Please design the piece that carries a mower's knife disc on its motor shaft. The disc's upper face is zero, up positive.

The shaft is 8 mm across with a 2 x 2 x 8 key between 1 and 9 mm. It has a shoulder at 10 mm and ends at -1.3 mm with an M4 thread inside; a screw with a 12 mm washer will pull this piece against the shoulder. The disc is 2 mm thick, with a 16.1 mm hole in the middle and three 4.5 mm holes on a 16 mm radius, for M4 screws from below. A fixed seal housing starts at 12.5 mm.

It turns at 3,400 rpm, and braking brings 1.1 N·m. The disc spans 300 mm with its knives, so it must run true. 8,000 a year.

True running decides the process. Pilot, disc face and bore are turned in one chucking, so they share one axis; a moulded or cast hub would need the same cuts anyway.

Aluminium 6061-T6 keeps it light and holds a thread. The key bears on about 0.8 x 8 mm of the keyway: 1.1 N·m at 4.4 mm is 250 N, or 39 MPa, far below yield.

The flange is 44 mm across and 6 thick, which gives the M4 screws six millimetres of thread. A 20 mm boss reaches up to the shaft's shoulder at 10 mm and stays 2.5 mm under the seal housing. The 16 mm pilot is 1.8 long, shorter than the disc is thick. It also ends below the shaft, so the end screw's washer clamps the hub and not the shaft.

The model, in CadQuery:

```python
"""Blade hub. z = 0 under its flange."""

import cadquery as cq

HUB_BORE, HUB_CHAMFER, KEYWAY_W, KEYWAY_TO = 8, 0.4, 2, 5.1  # keyway to DIN 6885
DISC_SCREWS = (16, 3, 60)  # radius, count, start angle
HUB_FLANGE, HUB_BOSS, HUB_PILOT = (44, 6), (20, 10), (16, 1.8)  # diameter, length

screw_radius, screw_count, screw_start = DISC_SCREWS

keyway = (
    cq.Workplane("XY", origin=(0, 0, -5))
    .box(KEYWAY_TO, KEYWAY_W, 20, centered=(False, True, False))
)

hub = (
    cq.Workplane("XY")
    .circle(HUB_FLANGE[0] / 2)
    .extrude(HUB_FLANGE[1])
    .edges("%CIRCLE")
    .chamfer(HUB_CHAMFER)
    .faces(">Z")
    .workplane()
    .circle(HUB_BOSS[0] / 2)
    .extrude(HUB_BOSS[1] - HUB_FLANGE[1])
    .faces(">Z")
    .edges()
    .chamfer(HUB_CHAMFER)
    .faces("<Z")
    .workplane()
    .circle(HUB_PILOT[0] / 2)
    .extrude(HUB_PILOT[1])
    .faces("<Z")
    .edges()
    .chamfer(HUB_CHAMFER)
    .faces(">Z")
    .workplane()
    .hole(HUB_BORE)
    .cut(keyway)
    .faces(">Z")
    .workplane(origin=(0, 0, 0))
    .polarArray(screw_radius, screw_start, 360, screw_count)
    .hole(4)
)

result = hub
```
